A hydraulic cylinder helps to hold up a robot's arm. Its rear eye swings on this pin, which stands out from one side of the cast-iron column. Datum: the cylinder's centre plane, z=0, with z pointing away from the column.

- Column: bore of 50 mm from z=−35, where there is a machined face 97 mm across, to z=−107.
- Eye: spherical roller bearing 40×80×28, centred on z=0. Its inner ring must be clamped endwise.
- An end cap, held by one M12 screw on the pin's axis, bears on the ring's outer face.
- Load: 45.6 kN at z=0, square to the pin, with the cylinder hot and moving fast. The eye swings through some 27 degrees.
- The pin stays in the column for life; the cylinder comes off for service.
- Make 3,000 a year.

The pin is a cantilever, loaded 35 mm from the column's face. There 45.6 kN bends it with 1.6 kN m, which is 130 MPa in a 50 mm section. I choose 42CrMo4, which bears that several times over.

It sits 70 mm deep in the column and is 0.08 mm over size, since nothing but this fit holds it. A 62 mm collar, 8 mm thick, stops it against the machined face and sets its depth.

Beyond the collar it runs on at 50 mm to the bearing's inner ring, which rests on the step down to 40 mm. The 40 mm seat ends 0.5 mm inside the ring's outer face, so the cap clamps the ring and not the pin. The M12 thread runs in from that end.

All of it is round about one axis, so it is turned and tapped, and both seats are ground.

The part in CadQuery (millimetres):

```python
"""Pivot pin."""

import math
import cadquery as cq

LEAD_IN = 0.5
SHRUNK = 0.08  # on a pin that nothing but its fit holds
DRILL_POINT = 140
B22208_BORE, B22208_WIDTH = 40, 28
PIN_END = B22208_WIDTH / 2 - 0.5

# z outward from the cylinder's plane
shrunk, collar, shoulder, journal = (50 + SHRUNK) / 2, 62 / 2, 50 / 2, B22208_BORE / 2
PIVOT_PIN = [
    (0, -105),
    (shrunk - LEAD_IN, -105),
    (shrunk, -105 + LEAD_IN),
    (shrunk, -35),
    (collar - LEAD_IN, -35),
    (collar, -35 + LEAD_IN),
    (collar, -27 - LEAD_IN),
    (collar - LEAD_IN, -27),
    (shoulder, -27),
    (shoulder, -B22208_WIDTH / 2 - LEAD_IN),
    (shoulder - LEAD_IN, -B22208_WIDTH / 2),
    (journal, -B22208_WIDTH / 2),
    (journal, PIN_END - LEAD_IN),
    (journal - LEAD_IN, PIN_END),
    (0, PIN_END),
]

# M12 thread, with the drill that goes first running past its floor
size, pitch, floor = 12, 1.75, -12
drill, past = 10.2, 2 * pitch
point = drill / 2 / math.tan(math.radians(DRILL_POINT / 2))
thread = (
    cq.Workplane("XZ")
    .polyline([
        (0, PIN_END),
        (size / 2, PIN_END),
        (size / 2, floor),
        (drill / 2, floor),
        (drill / 2, floor - past),
        (0, floor - past - point),
    ])
    .close()
    .revolve(360, (0, 0), (0, 1))
)

result = (
    cq.Workplane("XZ")
    .polyline(PIVOT_PIN)
    .close()
    .revolve(360, (0, 0), (0, 1))
    .cut(thread)
)
```
